Make the right half of a dry box round a robot's wrist gear and servo drives. Datums are the wrist axis and the arm's mid-plane, where the other half meets this one on foam squeezed to 1 mm.

The gear case reaches 37 mm ahead of, behind and below the axis, 55.2 mm above it and 20 mm from the mid-plane. On that face sits a drive, 68 x 30 mm and 11 mm high, centred 40 mm above the axis. M3 threads lie 29 mm below the axis and 29 mm each way along the arm. The 40 mm square forearm tube runs back toward the elbow, its centre 35.2 mm above the axis. Its top wall takes an M4 screw 68 mm back and 10 mm out, and an M3 screw 90 mm back and 13 mm out.

The hand's 34 mm boss turns on the axis from 32 mm outward, and the hand itself from 38 mm. When it folds back, two of its screw heads pass over the cover, 35.8 mm from the mid-plane. Two leads leave rearward, 22 mm out and 4 mm above the axis, in a grommet for a 15 mm hole. Hosed down. 120 a year.

Posts, a sleeve and openings on several sides would need a costly mould, and 120 a year doesn't repay one. I have it sintered from PA12 powder and painted, which also shuts the pores.

The shell has 2 mm walls and reaches 34 mm from the mid-plane, so it clears the drive by 1 mm and the hand by 4 mm, or 1.8 mm at the hand's screw heads. It runs from 40 mm ahead of the axis to 100 mm behind, where it opens round the forearm with 1 mm left for foam tape.

A sleeve of 35.5 mm bore surrounds the shaft. It ends 1 mm short of the gear case and presses a ring of foam there, so the turning boss needs no seal against the cover.

Two posts stand on the case, and two bosses, 1 mm proud inside, on the tube. They stop the screws from crushing the foam. The screws into the case are sunk 11 mm, out of the hand's way.

CAD program (CadQuery, mm):

```python
"""Right wrist cover. Its sleeve goes round the wrist's shaft, and presses a gasket on the gear's cap.

The origin is on the wrist's axis in the arm's mid-plane; X runs back toward the elbow, Y down and Z out toward the hand."""

import cadquery as cq

CLEARANCE = {3: 3.4, 4: 4.5}
GROMMET_HOLE = 15
GASKET_GAP = 1
TUBE = 40

# wrist gearbox
WORM_MODULE, WORM_D = 2, 22.4  # DIN 3976
BOX_TEETH, BOX_RADIUS, BOX_HALF = 24, 37, TUBE / 2
BOX_CENTRES = WORM_MODULE * BOX_TEETH / 2 + WORM_D / 2

BOX_COVER_SCREWS = [(29, 29), (-29, 29)]
SCREW_SEAT = 3
WRIST_COVER_HALF, WRIST_COVER_L, COVER_WALL, WRIST_HARNESS_HOLE, WRIST_SLEEVE, TAPE_W = 34, 100, 2, (-4, 22), (35.5, 41.5), 5
WRIST_TOP_SCREW, WRIST_EDGE_SCREW = (68, 10), (90, 13)
WRIST_TOP = -BOX_CENTRES - TUBE / 2 - GASKET_GAP - COVER_WALL


def wrist_block(bottom, top):
    """The wrist block, with its outline from the side."""
    r = BOX_RADIUS + 1 + COVER_WALL
    # a third number rounds that corner
    corners = [(-r, WRIST_TOP, 4), (WRIST_COVER_L, WRIST_TOP, 4), (WRIST_COVER_L, 10, 6), (42, r, 10), (-r, r, 12)]
    block = (
        cq.Workplane("XY", origin=(0, 0, bottom))
        .polyline([(x, y) for x, y, _ in corners])
        .close()
        .extrude(top - bottom)
    )
    for x, y, radius in corners:
        block = block.edges(cq.selectors.NearestToPointSelector((x, y, (bottom + top) / 2))).fillet(radius)
    return block


def forearm_opening():
    """Where the wrist block closes on the foam tape round the forearm."""
    size = TUBE + 2 * GASKET_GAP
    return cq.Workplane("XY").box(TAPE_W, size, size).translate((WRIST_COVER_L - TAPE_W / 2, -BOX_CENTRES, 0))


def wrist_cover():
    """One half of the dry box round the wrist's drives, on the hand's side."""
    w, half, seam = COVER_WALL, WRIST_COVER_HALF, GASKET_GAP / 2
    cover = wrist_block(seam, half).faces("<Z").shell(-w)
    cover = cover.faces(">Z").edges().chamfer(1.2)
    cover = cover.cut(forearm_opening())

    # screws into the gearbox
    face = cq.Workplane("XY", origin=(0, 0, half)).pushPoints(BOX_COVER_SCREWS)
    posts = (
        cq.Workplane("XY", origin=(0, 0, BOX_HALF))
        .pushPoints(BOX_COVER_SCREWS)
        .circle(10.5 / 2)
        .extrude(half - BOX_HALF - 1)
    )
    cover = cover.union(posts)
    cover = cover.cut(face.circle(7.5 / 2).extrude(-(half - BOX_HALF - SCREW_SEAT)))
    face = cq.Workplane("XY", origin=(0, 0, half)).pushPoints(BOX_COVER_SCREWS)
    cover = cover.cut(face.circle(CLEARANCE[3] / 2).extrude(-half))

    # harness entry
    entry = cq.Workplane("YZ", origin=(WRIST_COVER_L, 0, 0)).pushPoints([WRIST_HARNESS_HOLE])
    cover = cover.cut(entry.circle(GROMMET_HOLE / 2).extrude(-w))

    # screws through the top
    for (x, z), d in ((WRIST_TOP_SCREW, 4), (WRIST_EDGE_SCREW, 3)):
        spot = cq.Workplane("XZ", origin=(x, WRIST_TOP, z))
        cover = cover.union(spot.circle(8 / 2).extrude(-(w + GASKET_GAP)))
        spot = cq.Workplane("XZ", origin=(x, WRIST_TOP, z))
        cover = cover.cut(spot.circle(CLEARANCE[d] / 2).extrude(-(w + GASKET_GAP)))
    return cover


foot = BOX_HALF + GASKET_GAP
sleeve = cq.Workplane("XY", origin=(0, 0, foot)).circle(WRIST_SLEEVE[1] / 2).extrude(WRIST_COVER_HALF - foot)
bore = cq.Workplane("XY").circle(WRIST_SLEEVE[0] / 2).extrude(WRIST_COVER_HALF)

result = wrist_cover().union(sleeve).cut(bore)
```
